A fuse holder clamps its conductors with a loose cage. An M5 screw goes through the cage's top and bears on a fixed contact tail, so the cage rises and squeezes the conductor against the tail's underside.
- Need: 240,000 a year, eight per box.
- Screw: 2.5 N m, which presses with about 2.5/(0.2 x 0.005) = 2.5 kN. Electricians will undo and retighten it.
- Tail: 6.2 mm wide, 0.8 thick, running right through the cage.
- Conductors: a ferrule 2.4 mm thick, or a copper pin 5 x 1.5. One terminal also takes a flat blade 6 x 2 under the pin.
- Chamber: 10.4 mm long in the wire's direction and 13.4 wide, from 10 below the tail's underside to 17 above it. Its walls keep the cage from turning.
- Temperature: up to about 80 °C.

The conductor touches the tail directly, so the cage only has to pull. Steel does that cheaply: strip is cut and folded round a mandrel into a box 10 mm long.

The strip is 1.8 mm thick. The two sides share the pull, 2500/(2 x 10 x 1.8) = 69 MPa. The floor and top bend much harder, and whether they keep their shape is to be tested.

One layer would give the M5 thread 1.8/0.8 = 2.25 turns. The strip's ends therefore lap over each other at the top and are tapped together, for 4.5 turns. The screw also ties the lap, so the box can't spread open. Whether the thread lasts through repeated tightening is to be tested. Zinc plating keeps off rust.

Inside it is 8.8 wide and 9 high, which leaves 8.2 mm under the tail for conductors. The bends have a 1.2 mm radius, so 6.4 mm of the floor is flat and the 6 mm blade lies on it fully. At a radius of 1.8 only 5.2 would be flat.

CAD program (FreeCAD, mm):

```python
"""Terminal cage. A folded box whose two ends lap to carry the thread

z = 0 is the upper face of the floor, where the conductor lies. The tail's underside
is the conductor's thickness above it. The wire runs along y.
"""

import FreeCAD as App
import Part
from FreeCAD import Vector

CAGE_W, CAGE_H, CAGE_L, CAGE_T, TERMINAL_M = 8.8, 9, 10, 1.8, 5  # inside sizes
CAGE_BEND = 1.2


def bent(points, t, radius):
    """Section of a strip, bent along this middle line.

    The bends are square and all turn the same way.
    """
    sides, starts, ends = [], [], []
    first = (points[2] - points[1]).normalize()
    last = (points[-3] - points[-2]).normalize()
    for r in (radius, radius + t):  # inner side, outer side
        edges = []
        inward = radius + t / 2 - r
        here = points[0] + first * inward
        starts.append(here)
        for before, corner, after in zip(points, points[1:], points[2:]):
            a = (before - corner).normalize()
            b = (after - corner).normalize()
            centre = corner + (a + b) * (radius + t / 2)
            p1 = centre - b * r
            p2 = centre - (a + b).normalize() * r
            p3 = centre - a * r
            edges.append(Part.LineSegment(here, p1).toShape())
            edges.append(Part.Arc(p1, p2, p3).toShape())
            here = p3
        end = points[-1] + last * inward
        edges.append(Part.LineSegment(here, end).toShape())
        ends.append(end)
        sides.append(edges)
    inner, outer = sides
    start_edge = Part.LineSegment(*starts).toShape()
    end_edge = Part.LineSegment(*ends).toShape()
    return Part.Face(Part.Wire(inner + [end_edge] + outer[::-1] + [start_edge]))


tapped = True

side, low, lap = (CAGE_W + CAGE_T) / 2, -CAGE_T / 2, CAGE_H + CAGE_T / 2
top = lap + CAGE_T + 0.05
points = [(1.9 - side, lap), (side, lap), (side, low), (-side, low), (-side, top), (side - 0.5, top)]
section = bent([Vector(x, -CAGE_L / 2, z) for x, z in points], CAGE_T, CAGE_BEND)
cage = section.extrude(Vector(0, CAGE_L, 0))
if tapped:
    cage = cage.cut(Part.makeCylinder(TERMINAL_M / 2, 4 * CAGE_T, Vector(0, 0, lap - 2 * CAGE_T)))

result = cage
Part.show(result)
```
